Two parallel shafts leave a robot wrist's grease-filled gear chamber through its side plate. Something must keep the grease in, and keep the shafts' bearings from moving out toward the gears. Datum: the first shaft's axis on the side plate's inner face.

- The second shaft is 64 further along. Both are 20 across where they pass.
- Each runs in two bearings, 32 outside. Behind them lies a shim, picked from 0.1 to 0.5 to set the gears' backlash; with one of 0.3 the outer rings end flush with the side plate's face.
- The gears' backs stand 13 off that face.
- The chamber's opening runs from −32 to +96 along the line of the shafts and ±34 across it, with corners of 10.
- Seals available: 20 x 28 x 6.
- The side plate is aluminium and may be drilled and tapped up to 10 deep.
- 1,200 a year.

One plate does both jobs for both shafts. It is 8 thick, which leaves 5 to the gears' backs, and 118 x 61, so it clears the opening by at least 3 all round.

Each seal sits in a bore of 28, 6.5 deep, open toward the gears. Behind it a floor of 1.2 with a hole of 25 remains. That hole is smaller than the bearing's 32, so the plate can hold the outer ring in. A flat back would do so only where the shim is 0.3: one of 0.5 would leave the ring 0.2 proud and the plate off its seat, and one of 0.1 would let the ring move by 0.2. The plate's back therefore has a recess of 33, 0.3 deep, round each hole. A second shim there, 27 x 32, makes the two up to 0.6 and holds the ring. It is picked when the bearings are already on the shaft, so it is open on one side by 21 and slips over the shaft's 20 while the plate is pushed back toward the gears.

A lip seal wears if it runs off centre. Two 4 mm dowels, 44 apart, therefore set the plate to the shafts, one in a reamed hole and the other in a slot that sets only the angle. Both seats and the dowels' places are milled in one set-up. The recesses in the back take a second, which needn't be as true, since the shims have 0.5 of room all round. Four M4 screws near the corners hold it. Flange sealant closes the flat joint behind it, which grease would otherwise enter round the edge and through the slot. Flat 6061 bar needs little cutting, and a casting would need every one of these faces machined anyway.

The model, in FreeCAD:

```python
"""Seal plate. The origin is the wrist's centre, not the brief's datum: the shafts run along x, the first at y = -183,
and the side plate's inner face lies at x = 44, with the gears toward -x."""

import FreeCAD as App
import Part
from FreeCAD import Vector

LEAD = 0.8  # lead-in of seats
REAM_SPARE = 0.5  # a blind hole is drilled so much deeper than it is reamed
SLOT_SPARE = 2  # a dowel's slot is so much longer than it is wide
CLEARANCE = {3: 3.4, 4: 4.5, 5: 5.5, 6: 6.6, 8: 9, 10: 11, 12: 13.5, 16: 17.5, 20: 22}
ALONG_X = Vector(1, 0, 0)


def drilled(place, d, depth):
    return Part.makeCylinder(d / 2, depth, place, ALONG_X)


def slotted(place, d, depth):
    """A dowel's slot, which points at what sets the place, and so sets only the angle."""
    r, half = d / 2, SLOT_SPARE / 2
    a, b = place + Vector(0, -r, -half), place + Vector(0, -r, half)
    c, e = place + Vector(0, r, half), place + Vector(0, r, -half)
    wire = Part.Wire([
        Part.LineSegment(a, b).toShape(),
        Part.Arc(b, place + Vector(0, 0, half + r), c).toShape(),
        Part.LineSegment(c, e).toShape(),
        Part.Arc(e, place - Vector(0, 0, half + r), a).toShape()])
    return Part.Face(wire).extrude(ALONG_X * (depth + REAM_SPARE))


def bored(place, d, depth):
    lead_in = Part.makeCone(d / 2 + LEAD, d / 2, LEAD, place, ALONG_X)
    return lead_in.fuse(Part.makeCylinder(d / 2, depth - LEAD, place + ALONG_X * LEAD, ALONG_X))


CROSS_SEAL = (20, 28, 6)
SEAL_ROOM = 0.5  # a seal's seat is so much deeper than the seal
SHIM_RECESS = (33, 0.3)  # across and deep, in the plate's back: a second shim there makes the one behind the bearings up to 0.6
BEND_CROSS, TWIST_CROSS = -183, -119  # the first and the second shaft, along y
FORK = 44  # the side plate's inner face, along x
SEAL_PLATE, SEAL_PLATE_T = (-210, -92, -30.5, 30.5), 8  # its edges along y and z, and its thickness
SEAL_PLATE_SCREWS, SEAL_PLATE_DOWELS = [(y, z) for y in (-204, -98) for z in (-25, 25)], [(-151, -22), (-151, 22)]
SEAL_PLATE_X = FORK - SEAL_PLATE_T
SEAL_SEATS = [Vector(SEAL_PLATE_X, y, 0) for y in (BEND_CROSS, TWIST_CROSS)]
SHIM_SEATS = [Vector(FORK - SHIM_RECESS[1], y, 0) for y in (BEND_CROSS, TWIST_CROSS)]
first, second = [Vector(SEAL_PLATE_X, y, z) for y, z in SEAL_PLATE_DOWELS]
SEAL_PLATE_CUTS = [
    *(drilled(seat, 25, SEAL_PLATE_T) for seat in SEAL_SEATS),
    *(bored(seat, CROSS_SEAL[1], CROSS_SEAL[2] + SEAL_ROOM) for seat in SEAL_SEATS),
    *(Part.makeCylinder(SHIM_RECESS[0] / 2, 1, seat, ALONG_X) for seat in SHIM_SEATS),
    *(drilled(Vector(SEAL_PLATE_X, y, z), CLEARANCE[4], SEAL_PLATE_T) for y, z in SEAL_PLATE_SCREWS),
    drilled(first, 4, SEAL_PLATE_T),
    slotted(second, 4, SEAL_PLATE_T)]

y0, y1, z0, z1 = SEAL_PLATE
plate = Part.makeBox(SEAL_PLATE_T, y1 - y0, z1 - z0, Vector(SEAL_PLATE_X, y0, z0))
plate = plate.makeFillet(6, [e for e in plate.Edges if e.BoundBox.XLength > SEAL_PLATE_T / 2])
for tool in SEAL_PLATE_CUTS:
    plate = plate.cut(tool)

result = plate.removeSplitter()
Part.show(result)
```
